Sunshade over a camera head; carries a lamp and roof electronics (0.65 kg). Datum: the head's top, over the middle of the fork; x right, y back, z up.

- Head: up to 134 wide, y -72 to 57. Its front stays open; the hood slides on from behind.
- Fork cheeks, leaning out 6°: M3 threads in their outer faces at x ±73.5, y ±27, z -65.
- Roof plate: 132 x 65, centred at y -88, M3 threads above it at x ±57.2. Its sockets and a 38 wide, 50 deep cooler with fan hang below.
- Lamp: 122 x 46 x 24, facing forward; M4 threads in its underside at x ±56.5, y -96.5.
- Cable box: two tapping screws from below at x ±24.5, y 17; seat at z 16.
- Mobile antenna, 96 x 21, stuck inside.
- 20 m/s wind, rain, 45 °C.
- 50 a year.

The antenna sits inside, so metal is out, and 50 a year doesn't pay for a mould this size. Sintered PA12, painted against the sun, lets me grow every post and pad into one shell with 3 mm walls.

The lamp stands on a 4 mm floor behind a 48 mm high front opening. Two 10 mm posts reach 13 mm down from that floor to the head's top, so the lamp's weight doesn't hang on the side walls alone. The roof has a 90 x 44.5 window for the cooler and sockets, which the roof plate covers. A slot in the floor lets the fan's air out, and two 7 mm holes pass the driver for the roof screws before the lamp goes in. The lamp then covers all but about 1 mm of each, so the floor drains through the slot and over its open back edge.

Below, the shell is open at front and back, so it slides over the head. Four pads rest on the cheeks, with 4 mm under the heads of M3 screws from outside. Two posts hang from the sloping roof for the cable box.

The part in build123d (millimetres):

```python
"""Hood. Its origin is the middle of its upper front edge, at y -120 and z 69 from the head's top; HOOD_TOP and the hood's other heights count from 450 below the head's top."""

import math
from build123d import *

CLEAR = {2: 2.4, 3: 3.4, 4: 4.5, 5: 5.5, 6: 6.6}  # clearance holes
PLATFORM_Z = 240
FOOT_T = 6
LEAN = 6  # of the head's sides and the cheeks
CHEEK_T = 10
HOOD_SCREWS, HOOD_SEAT = [(x, 141) for x in (-27, 27)], 14
HEAD_Z = 252
HEAD_H = 198
JAW = (52, 24)
CHEEK_Z = PLATFORM_Z + FOOT_T
CHEEK_X = JAW[0] - (HEAD_Z + JAW[1] - CHEEK_Z) * math.tan(math.radians(LEAN))
HOOD_Y, HOOD_TOP, HOOD_WALL, HOOD_FRONT, HOOD_FLOOR = -120, 519, 3, 4, (463, 467, -52)
HOOD_SIDE = [(HOOD_Y, HOOD_TOP), (HOOD_Y, 461), (-101, 431), (-75, 384), (-36, 359), (48, 362), (76, 394), (90, 428), (88, 448), (-62, HOOD_TOP)]
HOOD_FACETS = [[(67, HOOD_Y, HOOD_TOP), (80, HOOD_Y, 463), (67, -62, HOOD_TOP)], [(70, -49, 506), (87, -58, 433), (81, 88, 430)], [(87, -58, 433), (81, -38, 360), (81, 88, 430)]]
HOOD_OPENING, HOOD_TAB, HOOD_POST = (62.5, 67, 515), (503, 4), (28, -58)
HOOD_BLEND, HOOD_EDGE, HOOD_BEVEL = 30, 2, 1  # of the creases between its facets, of its outer edges and of the opening
HOOD_WINDOW, HOOD_OUTLET = (90, -106, -61.5), (50, -85, -62)  # width, front and back: under the roof plate, and in the floor under the heat sink
LAMP_SIZE = (122, 46, 24)
LAMP_Y = -109.5
LAMP_FOOT_SCREWS = [(x, 13) for x in (-56.5, 56.5)]
ROOF_Y = -88
CASE_X = 32
CASE_SCREWS, CASE_MIDDLE_SCREWS = [[(x, y) for x in (-25.2, 25.2) for y in ys] for ys in ((-22, 22), (0,))]
JUNCTION = (40, 26, 13)
JUNCTION_AT = (0, 25, 453)
JUNCTION_EAR = (3.5, 3)
JUNCTION_SCREWS = [(s * 24.5, -8) for s in (-1, 1)]
UP = (Align.CENTER, Align.CENTER, Align.MIN)
DOWN = (Align.CENTER, Align.CENTER, Align.MAX)


def polar(r, angle):
    return r * math.cos(math.radians(angle)), r * math.sin(math.radians(angle))


def mirrored(half):
    """The whole outline from its right half, which runs upward."""
    return [*half, *[(-x, y) for x, y in reversed(half)]]


def level(z, down=False):
    """A face at height z that looks up, or down."""
    return Location((0, 0, z), (0, 180 * down, 0))


def spots(points, z, down=False):
    return Locations(*[Pos(x, y) * level(z, down) for x, y in points])


def bore(d, depth):
    Cylinder(d / 2, depth, align=DOWN, mode=Mode.SUBTRACT)


def cheek_place(s):
    out, drop = polar(1, LEAN)
    return Location(Plane((s * CHEEK_X, 0, CHEEK_Z), x_dir=(0, s, 0), z_dir=(s * out, 0, -drop)))


HOOD = Pos(0, HOOD_Y, HOOD_TOP)


def hood_form(profile, inset):
    """A side profile, cut to the hood's three facets on each side."""
    with BuildPart() as form:
        with BuildSketch(Plane.YZ):
            Polygon(*[(y - HOOD_Y, z - HOOD_TOP) for y, z in profile], align=None)
        extrude(amount=100, both=True)
        for facet in HOOD_FACETS:
            for s in (-1, 1):
                a, b, c = (Vector(s * x, y - HOOD_Y, z - HOOD_TOP) for x, y, z in facet)
                normal = (b - a).cross(c - a).normalized()
                normal *= math.copysign(1, s * normal.X)
                split(bisect_by=Plane(a - normal * inset, z_dir=normal), keep=Keep.BOTTOM)
    return form.part


HOOD_SEATS = [cheek_place(s) * Pos(x, y, HOOD_SEAT) for s in (-1, 1) for x, y in HOOD_SCREWS]


def on_both_cases(points):
    return [(s * CASE_X + x, y) for s in (-1, 1) for x, y in points]


ROOF_SCREWS = on_both_cases(CASE_MIDDLE_SCREWS)[::3]
ROOF_UNDERSIDE = [(HOOD_SIDE[8][0] - HOOD_WALL, HOOD_SIDE[8][1] - 2), (HOOD_SIDE[9][0] - 0.7, HOOD_TOP - HOOD_WALL)]

inward, w = HOOD.inverse(), HOOD_WALL
under, floor, floor_end = HOOD_FLOOR
(rear_y, rear_z), (_, tail_z) = HOOD_SIDE[7:9]
room = [(HOOD_Y - 20, under), (HOOD_Y - 20, 340), (rear_y + 20, 340), (rear_y + 20, rear_z), (rear_y - w, rear_z), *ROOF_UNDERSIDE,
        (HOOD_Y + HOOD_FRONT, HOOD_TOP - w), (HOOD_Y + HOOD_FRONT, floor), (floor_end, floor), (floor_end, under)]
with BuildPart() as hood:
    add(hood_form(HOOD_SIDE, 0))
    facets = [face for face in hood.faces() if abs(face.normal_at().X) > 0.5]
    fillet([e for e in hood.edges() if sum(e in face.edges() for face in facets) == 2], HOOD_BLEND)
    fillet([e for e in hood.edges() if abs(e.center().X) > 1 and any(e in face.edges() for face in hood.faces() if abs(face.normal_at().X) < 0.01 and face.bounding_box().min.Z > tail_z - HOOD_TOP - 1)], HOOD_EDGE)
    add(hood_form(room, w), mode=Mode.SUBTRACT)
    with BuildSketch(Plane.XZ) as opening:
        Polygon(*mirrored([(HOOD_OPENING[1], floor - HOOD_TOP), (HOOD_OPENING[0], HOOD_OPENING[2] - HOOD_TOP)]), align=None)
        fillet(opening.vertices(), 1.5)
    extrude(amount=-HOOD_FRONT, mode=Mode.SUBTRACT)
    chamfer(hood.faces().sort_by(Axis.Y)[0].inner_wires()[0].edges(), HOOD_BEVEL)
    with Locations((-LAMP_SIZE[0] / 2 - 0.3, 0, HOOD_TAB[0] - HOOD_TOP)):  # lug on the left: it guides the lamp in, and stands clear in front of it afterwards
        Box(5, HOOD_FRONT, HOOD_TAB[1], align=(Align.MAX, Align.MIN, Align.CENTER))
    for (width, start, end), top, depth in ((HOOD_WINDOW, HOOD_TOP, w + 1), (HOOD_OUTLET, floor, floor - under)):
        with BuildSketch(Plane.XY.offset(top - HOOD_TOP)):
            with Locations((0, (start + end) / 2 - HOOD_Y)):
                RectangleRounded(width, end - start, 2)
        extrude(amount=-depth, mode=Mode.SUBTRACT)
    with Locations(*[inward * place for place in HOOD_SEATS]):
        Cylinder(5.5, HOOD_SEAT - CHEEK_T, align=DOWN)
        Cylinder(5.5, 2, align=UP)
        Cylinder(3, 12, align=UP, mode=Mode.SUBTRACT)
        bore(CLEAR[3], HOOD_SEAT)
    with Locations(*[inward * Pos(s * HOOD_POST[0], HOOD_POST[1], under) for s in (-1, 1)]):  # these rest on the head
        Cylinder(5, under - HEAD_Z - HEAD_H, align=DOWN)
    with Locations(inward * Pos(0, ROOF_Y)):
        with spots(ROOF_SCREWS, HOOD_TOP):
            bore(CLEAR[3], w)
        with spots(ROOF_SCREWS, floor):  # for the driver, before the lamp covers them
            bore(7, floor - under)
    with Locations(*[inward * Pos(x, LAMP_Y + y, floor) for x, y in LAMP_FOOT_SCREWS]):
        bore(CLEAR[4], floor - under)
    ears = inward * Pos(JUNCTION_AT) * level(JUNCTION[2])
    with BuildSketch(Plane(ears)):  # posts for the loom's junction
        with Locations(*JUNCTION_SCREWS):
            Circle(JUNCTION_EAR[0])
    extrude(until=Until.NEXT)
    with Locations(ears):
        with spots(JUNCTION_SCREWS, 0, down=True):
            bore(2.3, 8)

result = hood.part
```
